- Inner half of a toy robot's left thigh, which swings ±20° at the hip; 200,000 a year.
- Datum: hip axis (x, outward) at the seam; y rearward, z up, mm.
- Hip post: 10.0 across at the seam, widening 0.8° a side inward. Its shoulder is at x -9.2.
- Fixed collar, 5.6 across, at y 10, z 0, reaching x -3.3: available as a stop.
- A 3 mm steel pin, fixed in this half at y -10, z 0, drives a rocker at x -18 with up to 108 N.
- Knee, z -43: post 6.4 across at the seam, narrowing 0.8° a side inward. Boot ears at x ±7.6. A 3 mm pin 10 behind it swings ±20°.
- A link, 4.8 x 3.8, runs between collar and knee pin.
- Outer half: screws at y -7, z -23 and y -7.5, z 6.6.
- Two motor wires and their plug pass from knee to hip plate.
- 25 N sideways at the sole, 135 down.

This half is the thigh's main bearing, so the hip bore runs its full depth. It is 10.15 mm at the seam and widens with the post, which spreads the 25 x 135 = 3,400 N mm of a sideways pull over about 9 mm of length. The knee bore is 6.5 mm and tapers the same way as its post.

The fixed collar ends the stride. It runs in a curved slot 5.85 mm wide, with a wall 2.6 mm thick round it, but only 1.9 mm toward the hip bore. The steel pin is pressed into a 2.97 mm hole, 9.5 mm deep, in a 6 mm boss. Ribs tie that boss to the shell, because the rocker's load acts 9 mm outside it.

I mould it in ABS with 1.5 mm walls, drawn along the hip axis, and every bore and slot lies that way. A second curved slot, 5.8 mm wide, lies under the hip and lets the lead's plug through before the thigh is closed. At the knee the shell narrows to a tongue 7.3 mm from the seam, 0.3 mm clear of the boot's ear.

CAD program (build123d, mm):

```python
"""Left thigh inner."""

import math
from bisect import bisect
from functools import cache
from itertools import accumulate
from build123d import *

HIP_Z = 135
KNEE_Z = 92
THIGH = HIP_Z - KNEE_Z
STRIDE = 20
DRAFT = 1
PILOT, BOSS_D, CLEAR_D, WELL_D, SEAT, POST_DRAFT = 1.65, 4.2, 2.3, 4.6, 1.5, 0.8
ROOT_R = 0.4
SIDE = Plane(origin=(0, 0, 0), x_dir=(0, 0, 1), z_dir=(1, 0, 0))  # rows: z, back, front, inner, outer
CRANK = 10
CRANK_X = 0.5
HIP_R, HIP_POINT, HIP_X, THIGH_WALL = 16.5, (9.5, -9.5), (-9, 15.5), 1.5
THIGH_ROWS = [(-37, 11.5, 11.5, 8), (-33, 14, 13.6, 9.6), (-27, 15.8, 14.8, 11), (-20, 15.8, 15.4, 11), (-10, 12.5, 14.6, 7.6)]
TONGUE_R, TONGUE_W, THIGH_FLUTE = 12.5, 14.6, (-8.2, 10.5)  # the floor of the flute in the inner and the outer face
TONGUE_BACK, TENDON = 2.9, (14.5, 4.2)  # tongue and thigh stand out behind, round the link: by how much; back and half width
LINK_Y = 10
STOP_D = 5.6
KNEE_POST = 6.4
HIP_POST = 10
HIP_JOURNAL = 7
HIP_FIT = 0.15
POST_FIT = 0.1
LINK_PIN = 3
LINK_SEAT = 2.97
HIP_TIP_D, HIP_TIP_X = 4.4, (2, 8, 10)  # where the journal starts and ends, and the tip
PLUG_WINDOW = (9.7, 5.8)
THIGH_SCREWS, HIP_DISC_SCREW = [(-7, -23), (-7.5, 6.6)], (0, 8)
KNEE_EAR_R = 13


def section(x, y0, y1, z0, z1, n, mid, side, slope, shear):
    """Half an outline across X: y0 to y1 wide at height mid, up to z1 or down to z0. n: 2 an ellipse, 6 nearly square. Slope and shear are its draft."""
    y, half, high = (y0 + y1) / 2, (y1 - y0) / 2, (z1 if side > 0 else z0) - mid
    lean = min(slope * abs(high), 0.6 * half)
    turns = [k * math.pi / 200 for k in range(201)]
    rise = [abs(math.sin(t)) ** (2 / n) if 0 < k < 200 else 0 for k, t in enumerate(turns)]
    fine = [(y + (half - lean * r) * math.copysign(abs(math.cos(t)) ** (2 / n), math.cos(t)), high * r) for t, r in zip(turns, rise)]
    run = [0, *accumulate(math.dist(a, b) for a, b in zip(fine, fine[1:]))]
    spots = [(bisect(run, s := run[-1] * k / 12) - 1, s) for k in range(1, 12)]
    points = [fine[0], *([u + (v - u) * (s - run[i]) / (run[i + 1] - run[i]) for u, v in zip(fine[i], fine[i + 1])] for i, s in spots), fine[-1]]
    ways = [Vector(way * shear * abs(high), -lean, way * high).normalized() * (run[-1] / 12) for way in (1, -1)]
    arch = Edge.make_spline([Vector(x + shear * abs(v), u, mid + v) for u, v in points], ways, parameters=list(range(13)), scale=False)
    return Wire([arch, Edge.make_line((x, y0, mid), (x, y1, mid))])


def even(rows, count):
    """Rows at even steps, on curves that pass through the given ones and never overshoot them."""
    steps = [math.hypot(b[0] - a[0], max(abs(v - u) for u, v in zip(a[1:5], b[1:5]))) for a, b in zip(rows, rows[1:])]
    rates = [[(v - u) / h for u, v in zip(a, b)] for a, b, h in zip(rows, rows[1:], steps)]
    slopes = [rates[0], *([2 * p * q / (p + q) if p * q > 0 else 0 for p, q in zip(a, b)] for a, b in zip(rates, rates[1:])), rates[-1]]
    out = []
    for i in range(count):
        s, k = i * sum(steps) / (count - 1), 0
        while k < len(steps) - 1 and s > steps[k]:
            s, k = s - steps[k], k + 1
        t, h = s / steps[k], steps[k]
        out.append([(1 + 2 * t) * (1 - t) ** 2 * a + t * (1 - t) ** 2 * h * p + t * t * (3 - 2 * t) * b + t * t * (t - 1) * h * q
                    for a, b, p, q in zip(rows[k], rows[k + 1], slopes[k], slopes[k + 1])])
    return out


def inset(rows, wall, side, ends):
    """The rows of the room that a wall leaves. It runs past the seam, and past an end that is open."""
    fine, out = even(rows, 240), []
    for r in fine:
        near = [(q, math.sqrt(wall ** 2 - (q[0] - r[0]) ** 2)) for q in fine if abs(q[0] - r[0]) < wall]
        y0, y1, z0, z1 = (way * max(way * q[i] + step for q, step in near) for i, way in ((1, 1), (2, -1), (3, 1), (4, -1)))
        inside = fine[0][0] + wall * ends[0] <= r[0] <= fine[-1][0] - wall * ends[1]
        if inside and y1 - y0 > 3 and side * ((z1 if side > 0 else z0) - r[6]) > 0.5:
            out.append([r[0], y0, y1, z0, z1, r[5], r[6] - side])
    out = out[:-4:8] + out[-1:]
    out[0][0] -= not ends[0]
    out[-1][0] += not ends[1]
    return out


def body(rows, side, at, wall=0, ends=(True, True), count=13):
    """Half a smooth solid through rows (x, y0, y1, z0, z1, n, mid), on one side of its seam; with wall, the room inside it."""
    rows, slope = even(inset(rows, wall, side, ends) if wall else rows, count), math.tan(math.radians(1.5 * DRAFT))
    near = [(rows[max(k - 1, 0)], rows[min(k + 1, count - 1)]) for k in range(count)]
    steep = [min(math.hypot(1, max(abs(b[1] - a[1]), abs(b[2] - a[2])) / (b[0] - a[0])), 4) for a, b in near]
    shears = [slope * (ends[0] * (1 - k / (count - 1)) - ends[1] * k / (count - 1)) for k in range(count)]
    return Solid.make_loft([at * section(*r, side, slope * s, shear) for r, s, shear in zip(rows, steep, shears)])


def facing(axis, at=0):
    """The sketch plane that looks along an axis: y and z are drawn on X, x and z on Y, x and y on Z."""
    return {"x": Plane.YZ.offset(at), "y": Plane.XZ.offset(-at), "z": Plane.XY.offset(at)}[axis]


def spot(axis, at, along):
    return facing(axis, along).from_local_coords(tuple(at))


def outline(points, radius=0):
    """A polygon whose corners are rounded by radius, or by the third number of a point."""
    edges, ends = [], []
    for a, b, c in zip(points[-1:] + points[:-1], points, points[1:] + points[:1]):
        corner, r = Vector(b[:2]), b[2] if len(b) > 2 else radius
        u, v = (Vector(a[:2]) - corner).normalized(), (Vector(c[:2]) - corner).normalized()
        half = math.acos(u.dot(v)) / 2
        ends.append((corner + u * r / math.tan(half), corner + (u + v).normalized() * r * (1 / math.sin(half) - 1), corner + v * r / math.tan(half)))
    for this, after in zip(ends, ends[1:] + ends[:1]):
        if (this[0] - this[2]).length > 1e-6:
            edges.append(Edge.make_three_point_arc(*this))
        edges.append(Edge.make_line(this[2], after[0]))
    return Wire(edges)


def grown(points, by):
    """The corners of a polygon whose sides move outward."""
    turn = math.copysign(1, sum(a[0] * b[1] - a[1] * b[0] for a, b in zip(points, points[1:] + points[:1])))
    out = []
    for a, b, c in zip(points[-1:] + points[:-1], points, points[1:] + points[:1]):
        u, v = (Vector(b[:2]) - Vector(a[:2])).normalized(), (Vector(c[:2]) - Vector(b[:2])).normalized()
        move = Vector(u.Y + v.Y, -u.X - v.X) * (turn * by / (1 + u.dot(v)))
        out.append((b[0] + move.X, b[1] + move.Y, *(max(r + by * turn * math.copysign(1, u.cross(v).Z), 0.1) if r else 0 for r in b[2:])))
    return out


def prism(axis, points, start, end, draft=DRAFT, radius=0):
    """A polygon, true to size at start, drawn to end; it narrows by the draft on its way."""
    points = [(*p[:2], p[2] if len(p) > 2 else radius) for p in points]
    first = facing(axis, start) * outline(points)
    if not draft:
        return Solid.extrude(Face(first), spot(axis, (0, 0), end - start))
    return Solid.make_loft([first, facing(axis, end) * outline(grown(points, -abs(end - start) * math.tan(math.radians(draft))))], ruled=True)


def box(u0, u1, v0, v1):
    return [(u0, v0), (u1, v0), (u1, v1), (u0, v1)]


def polar(radius, angle, centre=(0, 0)):
    return centre[0] + radius * math.cos(math.radians(angle)), centre[1] + radius * math.sin(math.radians(angle))


def rod(axis, at, d, start, end, draft=0):
    """A post or pin, d across at start; it narrows by the draft on its way to end."""
    base = Plane(spot(axis, at, start), z_dir=spot(axis, (0, 0), end - start))
    length = abs(end - start)
    return Solid.make_cone(d / 2, d / 2 - length * math.tan(math.radians(draft)), length, base) if draft else Solid.make_cylinder(d / 2, length, base)


def turned(axis, at, profile, radius=0):
    """A profile of (radius, place along the axis), revolved."""
    way = spot(axis, (0, 0), 1)
    across = Plane(spot(axis, at, 0), x_dir=facing(axis).x_dir, z_dir=facing(axis).x_dir.cross(way))
    return Solid.revolve(Face(across * outline(profile, radius)), 360, Axis(spot(axis, at, 0), way))


def cut(*tools):
    add(list(tools), mode=Mode.SUBTRACT)


def slab(axis, start, end):
    return prism(axis, box(-150, 150, -150, 150), start, end, 0)


def reach(solid, axis, at, way):
    """How far a solid goes along an axis at that place."""
    hits = solid.find_intersection_points(Axis(spot(axis, at, -100 * way), spot(axis, (0, 0), way)))
    return way * max(way * tuple(point)["xyz".index(axis)] for point, _ in hits)


def hollow(room, fittings=(), proud=None):
    """Takes the room out and leaves ribs and bosses standing in it, on past the seam where they reach into proud."""
    cut(room.cut(*fittings) if fittings else room)
    if proud:
        add([solid for fitting in fittings if (piece := fitting & proud) for solid in piece.solids()])


def level(shape, axis, at):
    """The edges whose middles lie so far along an axis."""
    return shape.edges().filter_by_position(axis, at - 0.01, at + 0.01)


def inside_corners(solid, longer=0):
    """The sharp inside corners of a solid that are more than so long."""
    normals = {}
    for face in solid.faces():
        for edge in face.edges():
            if edge.length > longer:
                normals.setdefault(edge, []).append(face.normal_at(edge @ 0.5))
    return ShapeList(edge for edge, sides in normals.items() if sides[0].cross(sides[-1]).dot(edge % 0.5) < -0.7)


def boss(axis, at, face, way, d=BOSS_D):
    """A screw boss from its face to the wall; way is where the screw points."""
    return rod(axis, at, d, face, face + 30 * way, -POST_DRAFT)


def hole(axis, at, face, floor):
    return rod(axis, at, PILOT, face, floor, 0.7)


def pilot(axis, at, face, way, room):
    """A pilot hole, cored down to the wall."""
    return hole(axis, at, face, reach(room, axis, at, way) - 0.3 * way)


def lug(tip, root, radius):
    """The outline of a tab that is round about its tip."""
    turn = math.degrees(math.atan2(tip[1] - root[1], tip[0] - root[0]))
    return [polar(radius * math.sqrt(2), turn + a, tip) + (radius - 0.05,) for a in (-45, 45)] + [polar(radius, turn + a, root) + (0,) for a in (90, -90)]


def well(axis, at, face, way, spigot=1):
    """The tube that leads a screw from outside to the boss of the other half, and takes the boss's tip."""
    return rod(axis, at, WELL_D + 2.4, face + spigot * way, face - 45 * way, -POST_DRAFT)


def well_bore(axis, at, face, way, spigot=1):
    tip = [(BOSS_D / 2 + 0.4, face + 1.01 * way), (BOSS_D / 2 + 0.1, face + 0.6 * way), (BOSS_D / 2 + 0.1, face)] if spigot else []
    seat, far = face - SEAT * way, face - 50 * way
    return turned(axis, at, [(0, face + 1.01 * way), *tip, (CLEAR_D / 2, face if spigot else face + 1.01 * way), (CLEAR_D / 2, seat), (WELL_D / 2, seat),
                             (WELL_D / 2 + 50 * math.tan(math.radians(POST_DRAFT)), far), (0, far)])


def tapered(d, towards_root):
    """The diameter of a drafted post or bore, so far from where it is d across."""
    return d + 2 * towards_root * math.tan(math.radians(POST_DRAFT))


def arc_slot(radius, start, end, width, centre=(0, 0)):
    """The outline that a round pin sweeps about a centre."""
    way = lambda r, a: polar(r, a, centre)
    cap = lambda a, turn: polar(width / 2, a + turn, way(radius, a))
    outer, inner = radius + width / 2, radius - width / 2
    return Face(Wire([Edge.make_three_point_arc(way(outer, start), way(outer, (start + end) / 2), way(outer, end)), Edge.make_three_point_arc(way(outer, end), cap(end, 90), way(inner, end)),
                      Edge.make_three_point_arc(way(inner, end), way(inner, (start + end) / 2), way(inner, start)), Edge.make_three_point_arc(way(inner, start), cap(start, -90), way(outer, start))]))


def drawn(axis, face, start, end):
    return Solid.extrude(facing(axis, start) * face, spot(axis, (0, 0), end - start))


def egg(grow, drop=0):
    """The hip drum's outline: a circle about the hip, drawn to a blunt point toward the knee."""
    big, small, top, low = HIP_R + grow, HIP_POINT[0] + grow, (0, -drop), (0, HIP_POINT[1] - drop)
    turn = -math.degrees(math.asin((big - small) / -HIP_POINT[1]))
    a, b, c, d = polar(big, turn, top), polar(big, 180 - turn, top), polar(small, 180 - turn, low), polar(small, turn, low)
    return Wire([Edge.make_three_point_arc(a, polar(big, 90, top), b), Edge.make_line(b, c), Edge.make_three_point_arc(c, polar(small, -90, low), d), Edge.make_line(d, a)])


@cache
def thigh_skin(side, wall=0):
    start, end = -side * bool(wall), HIP_X[side > 0] - side * wall
    steps = [(start, 0, 0), (end / 3, -0.25, 0.1), (end * 2 / 3, -0.9, 0.4), (end, -2.6, 1)] if side > 0 else [(start, 0, 0), (end + 0.8, -0.2, 0), (end, -0.9, 0)]
    with BuildPart() as skin:
        add(body([(z, -back, front, -0.79 * w, w, 3.2, 0) for z, back, front, w in THIGH_ROWS], side, SIDE, wall, count=8))
        cut(rod("x", (0, -THIGH), 2 * (KNEE_EAR_R + 0.5 + wall), side * (TONGUE_W / 2 - 0.1 - wall), side * 20, -DRAFT))
        add(Solid.make_loft([facing("x", x) * egg(grow - wall, drop) for x, grow, drop in steps], ruled=side < 0))
        r = TONGUE_R - wall
        add(prism("x", box(-r, r + TONGUE_BACK, -THIGH - r, r - THIGH), start, side * (TONGUE_W / 2 - wall), DRAFT, r - 0.1))
        add(prism("x", box(4, TENDON[0] - wall, -THIGH, -3), start, side * (TENDON[1] - wall)))
    return skin.part


def wire_slot(side, grow=0):
    """The way for the motor's wires through the rim of the tongue."""
    return prism("x", grown([polar(r, a, (0, -THIGH)) for r, a in ((8, 228), (15, 228), (15, 268), (8, 268))], grow), -side, side * (3 + grow), 3)


def knee_bore(side, grow=0):
    return rod("x", (0, -THIGH), KNEE_POST + POST_FIT + grow, 0, side * 12, -side * POST_DRAFT)


def thigh_half(side):
    room, outer, knee = thigh_skin(side, THIGH_WALL), side > 0, (0, -THIGH)
    floors = [HIP_X[1] - THIGH_WALL, TONGUE_W / 2 - THIGH_WALL]  # of the outer shell's drum and tongue
    if outer:
        room = room.fillet(THIGH_WALL / 2, [edge for x in floors for edge in level(room, Axis.X, x)])
    with BuildPart() as part:
        add(thigh_skin(side))
        fittings = [(well if outer else boss)("x", at, 0, -1) for at in THIGH_SCREWS]
        fittings += [boss("x", knee, 0, side, KNEE_POST + 2.8), boss("x", (0, 0), HIP_TIP_X[0] + 0.2 if outer else 0, side, (HIP_JOURNAL if outer else HIP_POST) + 2.8)]
        if outer:
            fittings += [boss("x", HIP_DISC_SCREW, HIP_X[1] - 7, 1), prism("x", lug(THIGH_SCREWS[1], (0, 0), 2.3), HIP_TIP_X[0] + 0.5, 20, -0.8)]
        else:
            fittings += [boss("x", (-CRANK, 0), CRANK_X + 1.3, -1, 6), prism("x", box(-CRANK - 0.6, -CRANK + 0.6, -13, 0), -1.3, -10, -0.8), prism("x", box(-15.5, -5.5, -1.2, 1.2), -0.5, -10, -0.8)]
            fittings += [prism("x", lug(THIGH_SCREWS[1], (-CRANK, 0), 0.8), -1.3, -10, -0.8)]
            fittings += [drawn("x", arc_slot(LINK_Y, -STRIDE, STRIDE, STOP_D + 5.4), -10, -6.2)]
        hollow(room, fittings, slab("x", 0, -side * 10))
        if outer:
            fillet(inside_corners(part.part, 20), ROOT_R)  # the bosses of hip, knee and lower screw
        cut(knee_bore(side), wire_slot(side), drawn("x", arc_slot(LINK_Y, -STRIDE - 2, STRIDE + 2, LINK_PIN + 0.6, knee), side * 3, side * 9))
        if outer:
            start, shoulder, seat, r = HIP_TIP_X[0], HIP_TIP_X[1] + 0.15, HIP_TIP_X[2] - 0.2, (HIP_JOURNAL + POST_FIT) / 2
            cut(turned("x", (0, 0), [(0, start), (r + 0.5, start), (r, start + 0.5), (tapered(2 * r, start - shoulder) / 2, shoulder), (HIP_TIP_D / 2 + 0.2, shoulder), (HIP_TIP_D / 2 + 0.2, seat),
                                     (3.7, seat), (3.85, 20), (0, 20)]))
            cut(hole("x", HIP_DISC_SCREW, HIP_X[1], HIP_X[1] - 7.5), *[well_bore("x", at, 0, -1) for at in THIGH_SCREWS])
        else:
            cut(rod("x", (0, 0), HIP_POST + HIP_FIT, 0, -12, -POST_DRAFT), rod("x", (-CRANK, 0), LINK_SEAT, CRANK_X, -12), *[pilot("x", at, 0, -1, room) for at in THIGH_SCREWS])
            cut(drawn("x", arc_slot(LINK_Y, -STRIDE + 0.7, STRIDE - 0.7, STOP_D + 0.25), -10, -6), drawn("x", arc_slot(PLUG_WINDOW[0], 258, 282, PLUG_WINDOW[1]), -10, -6))
        y, z = THIGH_SCREWS[0]
        cut(prism("x", box(y - 2.8, y + 18, z - 2, z + 2), THIGH_FLUTE[outer], side * 14, -10, 1.8))
    return part.part


@cache
def make_left_thigh_inner():
    return thigh_half(-1)


result = make_left_thigh_inner()
```
